The foot of a welding robot arm, bolted to a steel bed. Datum: turning axis at the bed face, y rearward, mm.
- Bed: M16 on a 276 square; 10 dowels at (−105, 140), (105, −140).
- Joint's fixed ring: 150 spigot, face at z 85, nine M10 on a 122 circle from 10°, driven from below; 8 dowel at radius 61, 150°.
- Turning above it: 182 across down to z 95, 222 down to z 109, everything from z 135.
- Stop pin: 30 across on radius 128, z 90 to 120; stop it at the rear, 168° each way.
- Cable tube: 60, flange at z 66, four M5 on a 76 circle.
- The joint's grease stands round that tube: seal it in, and drain it through an M12 plug.
- Zero mark: the turning part has a notch for a 4 mm gauge blade at x 0, from y 178 outward; match it.
- Terminal plate at y 280: M5 at x ±86, z 12, 58, 102.
- Hatch at z 116: M4 at x ±77, y 202, 258.
- Cable entry at y 150: M5 at x ±56, z 24, 50.
- Floor plate at z 6: M4 at x ±109, y ±109.
- 1,900 N m tilting, 1,225 N m turning.
- Dust, IP54; 2,000 a year.

Drum, foot and terminal box make one hollow body, so I cast it in ductile iron. At 2,000 a year that beats welding and straightening. It is sand cast standing on its foot, with two cores and drafted sides, then machined from three sides and drilled in a jig.

The tilting moment pulls about 1,900 / (2 × 0.276) = 3.4 kN on each bolt of a pair, which the foot, 20 mm thick under the washers, spreads. The deck is 19 mm thick under the joint's ring and 12 mm further out. The drum's wall is 7 to 10 mm and leaves a 292 mm room, 3 mm clear of the pin.

Driven steadily against its stop, the pin pushes with 1,225 / 0.128 = 9.6 kN. The lug that meets it is 22 mm wide and runs into the drum's wall. Without that wall's help it would see about 85 MPa in bending.

An arm that runs into the stop at full speed pushes harder, until the pin bends. Its 20 mm steel core is held at z 135, 30 mm above the middle of the push, and at 1,000 MPa gives way at about 20³ / 6 × 1,000 / 30 = 44 kN. On the deck alone the lug would yield at about 22² / 4 × 32 × 250 / 23 = 42 kN, so in such a crash it needs the wall. A bent pin must be replaced.

A 10 mm wall at the cable entry parts the terminal box from the drum, so dust that falls down the cable tube stays out of the terminals.

The model, in build123d:

```python
"""Base."""

import math
from collections import defaultdict, namedtuple
from functools import cache
from build123d import *

STOCK, GATE_STOCK = 3, 6  # left on the castings' machined faces, and where the runner is cut off
LEAD_IN = 0.5
SQUEEZED = 0.8  # the fitted height of an O-ring or gasket, as a share of its free one
EASE = 0.06  # added to the milled seat of a bought reducer, whose spigot comes to size
NOTCH = 4  # an axis is at its zero when a gauge blade of this thickness enters the notches of both links
PITCH = {3: 0.5, 4: 0.7, 5: 0.8, 6: 1, 8: 1.25, 10: 1.5, 12: 1.75, 16: 2}  # ISO 261 coarse
CLEAR = {3: 3.4, 4: 4.5, 5: 5.5, 6: 6.6, 8: 9, 10: 11, 16: 18}  # ISO 273
WAYS = {"+X": (1, 0, 0), "-X": (-1, 0, 0), "+Y": (0, 1, 0), "-Y": (0, -1, 0), "+Z": (0, 0, 1), "-Z": (0, 0, -1)}
ADD, CUT, KEEP = Mode.ADD, Mode.SUBTRACT, Mode.INTERSECT


def facing(at, way):
    """The plane through a point that looks along a way."""
    return Plane(origin=at, x_dir=(0, 1, 0) if way[1] == "X" else (1, 0, 0), z_dir=WAYS[way])


def across(axis, at):
    """A sketch plane square to an axis: it shows y and z, x and z, or x and y."""
    return {"X": Plane.YZ.offset(at), "Y": Plane.XZ.offset(-at), "Z": Plane.XY.offset(at)}[axis]


def spots(axis, at, points):
    return [tuple(across(axis, at).from_local_coords(p)) for p in points]


def polar(r, angle, u=0, v=0):
    return u + r * math.cos(math.radians(angle)), v + r * math.sin(math.radians(angle))


def circle_of(d, count, start=0, u=0, v=0):
    return [polar(d / 2, start + 360 * k / count, u, v) for k in range(count)]


def grid(us, vs):
    return [(u, v) for u in us for v in vs]


def box(u0, u1, v0, v1, r=0):
    """The corner circles of a rounded rectangle."""
    return [(u0 + r, v0 + r, r), (u1 - r, v0 + r, r), (u1 - r, v1 - r, r), (u0 + r, v1 - r, r)]


def bearings(circles):
    """For each circle of an outline, the angle at which the tangent to the next one leaves it."""
    return [math.degrees(math.atan2(b[1] - a[1], b[0] - a[0]) - math.acos((a[2] - b[2]) / math.dist(a[:2], b[:2]))) for a, b in zip(circles, circles[1:] + circles[:1])]


def outline(plane, circles, inset=0):
    """A sketch of arcs and tangents, counter-clockwise round circles (u, v, radius); a negative radius is a hollow."""
    circles = [(u, v, r - inset) for u, v, r in circles]
    angles = bearings(circles)
    with BuildSketch(plane, mode=Mode.PRIVATE) as sketch:
        with BuildLine():
            for k, (u, v, r) in enumerate(circles):
                nu, nv, nr = circles[(k + 1) % len(circles)]
                turn = (angles[k] - angles[k - 1]) % 360 - 360 * (r < 0)
                if abs(r) > 1e-6:
                    ThreePointArc(polar(r, angles[k - 1], u, v), polar(r, angles[k - 1] + turn / 2, u, v), polar(r, angles[k], u, v))
                Line(polar(r, angles[k], u, v), polar(nr, angles[k], nu, nv))
        make_face()
    return sketch.sketch


def prism(axis, start, end, circles, mode=ADD, inset=0, taper=0):
    way = Vector(WAYS["+" + axis]) * math.copysign(1, end - start)
    return extrude(outline(across(axis, start), circles, inset), abs(end - start), dir=way, taper=taper, mode=mode)


def rod(axis, start, end, d, points=((0, 0),), mode=ADD):
    with Locations(*[facing(p, "+" + axis) for p in spots(axis, (start + end) / 2, points)]):
        Cylinder(d / 2, abs(end - start), mode=mode)


def spun(profile, plane=Plane.XY, mode=ADD):
    """Revolves (radius, height) points about a plane's normal."""
    with BuildSketch(Plane(plane.origin, plane.x_dir, -plane.y_dir), mode=Mode.PRIVATE) as sketch:
        with BuildLine():
            Polyline(*profile, close=True)
        make_face()
    return revolve(sketch.sketch.faces(), Axis(plane.origin, plane.z_dir), mode=mode)


def lying(edges, axis, at):
    """The edges that lie in a plane square to an axis."""
    return [e for e in edges if all(abs(getattr(e @ t, axis) - at) < 1e-3 for t in (0, 0.4, 1))]


def creases(part, hollow=True, where=lambda p: True):
    """The sharp inside (or outside) edges of a body, which a fillet blends."""
    sides, found = defaultdict(list), []
    for face in part.faces():
        for edge in face.edges():
            sides[edge].append(face)
    for edge, faces in sides.items():
        p = edge @ 0.5
        if len(faces) == 2 and where(p):
            a, b = (f.normal_at(p) for f in faces)
            if a.get_angle(b) > 8 and part.solid().is_inside(p + (a - b).normalized() * 0.2) == hollow:
                found.append(edge)
    return found


Cut = namedtuple("Cut", "kind name way at points size depth more")


def faced(name, way, at, u0, u1, v0, v1, stock=STOCK):
    """An open face at that level."""
    return Cut("face", name, way, at, [((u0 + u1) / 2, (v0 + v1) / 2)], (u1 - u0, v1 - v0), stock, {})


def pocket(name, way, at, u0, u1, v0, v1, r, depth):
    return Cut("pocket", name, way, at, [((u0 + u1) / 2, (v0 + v1) / 2)], (u1 - u0, v1 - v0, r), depth, {})


def bored(name, way, at, d, depth, centre=(0, 0), fit=False, lead=0, cored=True):
    """A round step. fit: an H7 seat, whose lead-in lies `lead` under the mouth."""
    return Cut("bore", name, way, at, [centre], d, depth, {"fit": fit, "lead": lead, "cored": cored})


def ring_groove(way, at, spigot, cord=2, centre=(0, 0)):
    """A step round a spigot, in which the flange squeezes an O-ring by a fifth; the ring fills 72% of it."""
    return bored("O-ring groove", way, at, spigot + 2.7 * cord, SQUEEZED * cord, centre, cored=False)


def ring_recess(way, at, bore, centre=(0, 0)):
    """A recess in a face, whose wall holds an O-ring of 2 mm cord against the grease."""
    return bored("O-ring recess", way, at, bore + 4, 2 * SQUEEZED, centre, cored=False)


def drilled(name, way, at, points, d, depth, flat=False, ream=False):
    return Cut("ream" if ream else "flat" if flat else "drill", name, way, at, points, d, depth, {})


def tapped(name, way, at, points, m, depth):
    return Cut("tap", name, way, at, points, m, depth, {})


def grease_way(name, way, at, spot, m, reach):
    """A drilled way into a gear room, tapped at its mouth for a plug or nipple."""
    return Cut("tap", name, way, at, [spot], m, 1.5 * m, {"reach": reach})


def zero_notch(way, at, floor, mouth, depth=6):
    return Cut("notch", "zeroing notch", way, at, [floor, mouth], NOTCH, depth, {})


def drill_point(d):
    return d / 2 * math.tan(math.radians(20))


def pilot_hole(cut):
    """Diameter and depth of the hole that is drilled before a tap or reamer."""
    if cut.kind == "tap":
        return round(cut.size - PITCH[cut.size] + 0.01, 1), cut.more.get("reach", cut.depth + 2 * PITCH[cut.size])
    return round(cut.size - 0.2, 1), cut.depth + 1


def machine(cuts):
    """Takes machined features out of the piece that is being built."""
    for cut in cuts:
        axis, sign, deep = cut.way[1], int(cut.way[0] + "1"), cut.depth
        if cut.kind in ("face", "pocket"):
            (u, v), (w, h, *r) = cut.points[0], cut.size
            prism(axis, cut.at, cut.at + sign * (deep + 1 if cut.kind == "face" else -deep), box(u - w / 2, u + w / 2, v - h / 2, v + h / 2, *r), CUT)
            continue
        r = cut.size / 2
        if cut.kind == "notch":
            prism(axis, cut.at, cut.at - sign * deep, [(*p, r) for p in cut.points], CUT)
            continue
        profile = [(0, 0), (r, 0), (r, -deep), (0, -deep)]
        if cut.kind == "drill":
            profile[-1] = (0, -deep - drill_point(cut.size))
        elif cut.kind in ("tap", "ream"):
            d, down = pilot_hole(cut)
            profile[-1:] = [(d / 2, -deep), (d / 2, -down), (0, -down - drill_point(d))]
        elif cut.more.get("fit"):
            lead = cut.more["lead"]
            profile[1:2] = [(r, 0), (r, -lead)] * bool(lead) + [(r + LEAD_IN, -lead), (r, -lead - LEAD_IN)]
        tool = spun(profile, mode=Mode.PRIVATE)
        with Locations(*[cut.more.get("turn", Location()) * facing(p, cut.way).location for p in spots(axis, cut.at, cut.points)]):
            add(tool, mode=CUT)


FOOT, FOOT_THICK, FOOT_PITCH = 320, 22, 276
DRUM_D, DRUM_TOP, DRUM_WALL = 314, 132, 8
DECK_UNDER, DECK_SEAT = 66, 85
BOX_HALF, BOX_BACK, BOX_TOP = 97, 280, 116
HATCH_Y = 230
FOOT_HOLES = grid((-FOOT_PITCH / 2, FOOT_PITCH / 2), (-FOOT_PITCH / 2, FOOT_PITCH / 2))
R1_CARRIER_D = 150
R1_CARRIER_SCREWS = circle_of(122, 9, 10)
TUBE_D, TUBE_SCREWS = 60, circle_of(76, 4, 45)
TERMINAL_SCREWS = grid((-86, 86), (12, 58, 102))
HATCH_SCREWS = grid((-77, 77), (HATCH_Y - 28, HATCH_Y + 28))
STOP1_R, STOP1_HALF, STOP1_TOP = 128, 11, 120
R1_DOWEL, ZERO1 = polar(61, 150), ((0, 180), (0, 192))
CARRIER1_RING = 70
FOOT_DOWELS = [(-105, 140), (105, -140)]
FLOOR_SEAT, FLOOR_DEEP, FLOOR_SCREWS = (-150, 150, -150, 144, 108), 6, circle_of(308, 4, 45)  # the plate on which the lines' bows lie in the drum
BULKHEAD_Y = 150
BULKHEAD_WALL = 10
ENTRY_Z = 37
ENTRY_SCREWS = grid((-56, 56), (ENTRY_Z - 13, ENTRY_Z + 13))
DRAIN1 = grease_way("grease outlet 1", "+X", DRUM_D / 2 - 2, (-10, DECK_SEAT - 9), 12, 126)
BASE_JIG_CUTS = [DRAIN1, tapped("entry frame screws", "+Y", BULKHEAD_Y, ENTRY_SCREWS, 5, BULKHEAD_WALL + 2)]
BASE_CUTS = [
    faced("foot", "-Z", 0, -165, 165, -165, BOX_BACK + 8),
    pocket("front relief", "-Z", 0, -62, 62, -FOOT / 2 - 24, 7 - FOOT / 2, 9, 4),
    tapped("floor plate screws", "-Z", FLOOR_DEEP, FLOOR_SCREWS, 4, 8),
    bored("deck underside", "-Z", DECK_UNDER - STOCK, 164, STOCK, cored=False),
    ring_groove("-Z", DECK_UNDER, TUBE_D),
    drilled("anchor holes", "-Z", 0, FOOT_HOLES, CLEAR[16], FOOT_THICK + 2),
    drilled("dowel holes", "-Z", 0, FOOT_DOWELS, 10, 12, ream=True),
    tapped("tube screws", "-Z", DECK_UNDER, TUBE_SCREWS, 5, 10),
    faced("drum rim", "+Z", DRUM_TOP, -160, 160, -160, 160),
    bored("carrier seat", "+Z", DECK_SEAT + 7, R1_CARRIER_D + EASE, 7, fit=True),
    bored("tube seat", "+Z", DECK_SEAT, TUBE_D, 22),
    ring_recess("+Z", DECK_SEAT, CARRIER1_RING),
    bored("grease sump", "+Z", DECK_SEAT, TUBE_D + 6, 14, cored=False),
    drilled("carrier dowel", "+Z", DECK_SEAT, [R1_DOWEL], 8, 10, ream=True),
    zero_notch("+Z", DRUM_TOP, *ZERO1),
    drilled("carrier screws", "+Z", DECK_SEAT, R1_CARRIER_SCREWS, CLEAR[10], 24),
    pocket("hatch face", "+Z", BOX_TOP + STOCK, -108, 108, HATCH_Y - 42, BOX_BACK + 16, 11, STOCK),
    drilled("anchor spot faces", "+Z", FOOT_THICK + 2, FOOT_HOLES, 32, 4, flat=True),
    tapped("hatch screws", "+Z", BOX_TOP, HATCH_SCREWS, 4, 12),
    faced("terminal face", "+Y", BOX_BACK, -102, 102, -5, BOX_TOP + 5, GATE_STOCK),
    tapped("terminal screws", "+Y", BOX_BACK, TERMINAL_SCREWS, 5, 10),
]


@cache
def base_skin():
    with BuildPart() as skin:
        drum = spun([(0, -STOCK), (DRUM_D / 2 - 1, -STOCK), (DRUM_D / 2 - 4, DRUM_TOP + STOCK), (0, DRUM_TOP + STOCK)], Plane.XY.rotated((0, 0, 90)))
        prism("Z", -STOCK, BOX_TOP + STOCK, box(-BOX_HALF - 2, BOX_HALF + 2, 60, BOX_BACK + GATE_STOCK, 5), taper=1.5)
        fillet(creases(skin.part), 6)
        prism("Z", BOX_TOP, DRUM_TOP, box(-10, 10, 144, 184, 4), taper=2)  # zeroing block
        with BuildPart() as foot:
            add(drum)
            rod("Z", -STOCK, FOOT_THICK, 1.5 * FOOT)
            fillet(creases(foot.part), 9)
            prism("Z", -STOCK, 2 * FOOT_THICK, box(-FOOT / 2, FOOT / 2, -FOOT / 2, FOOT / 2, 8), KEEP, taper=1.5)
    return skin.part


@cache
def base_rooms():
    inside = DRUM_D - 2 * DRUM_WALL - 6
    with BuildPart() as under:
        rod("Z", -30, DECK_UNDER + 4, inside)
        fillet(lying(under.edges(), "Z", DECK_UNDER + 4), 8)
        rod("Z", DECK_UNDER - STOCK, DRUM_TOP, 160, mode=CUT)
        prism("Y", 100, BULKHEAD_Y - BULKHEAD_WALL, box(-66, 66, -STOCK, DECK_UNDER - 6, 8))
        prism("Y", 158, BOX_BACK - 14, box(-BOX_HALF + 8, BOX_HALF - 8, 7, BOX_TOP - 9, 8))
        prism("Y", 200, BOX_BACK + 30, box(-78, 78, 10, BOX_TOP - 10, 6))
        prism("Z", 90, BOX_TOP + 25, box(-69, 69, HATCH_Y - 32, HATCH_Y + 32, 5))
        prism("Y", BULKHEAD_Y - BULKHEAD_WALL, BULKHEAD_Y, box(-90, 90, -STOCK, DECK_UNDER + 5), CUT)
        prism("Z", -STOCK, FLOOR_DEEP, box(*FLOOR_SEAT))
        prism("Y", BULKHEAD_Y, 170, box(-80, 80, 7, DECK_UNDER, 8))
        prism("Y", 130, 160, box(-42, 46, ENTRY_Z - 18, ENTRY_Z + 18, 8))
        rod("X", 70, DRUM_D / 2, 22, DRAIN1.points, CUT)
    with BuildPart() as over:
        rod("Z", DECK_SEAT - 3, DRUM_TOP + 30, inside)
        fillet(lying(over.edges(), "Z", DECK_SEAT - 3), 8)
        rod("Z", 0, DECK_SEAT + 7, R1_CARRIER_D + 18, mode=CUT)
        prism("Z", 0, STOP1_TOP, box(-STOP1_HALF, STOP1_HALF, STOP1_R - 14, DRUM_D / 2, 4), CUT)  # the stop lug of axis 1
        rod("X", 70, DRUM_D / 2, 22, DRAIN1.points, CUT)
    return [under.part, over.part]


with BuildPart() as base:
    add(base_skin())
    add(base_rooms(), mode=CUT)
    machine(BASE_CUTS + BASE_JIG_CUTS)

result = base.part
```
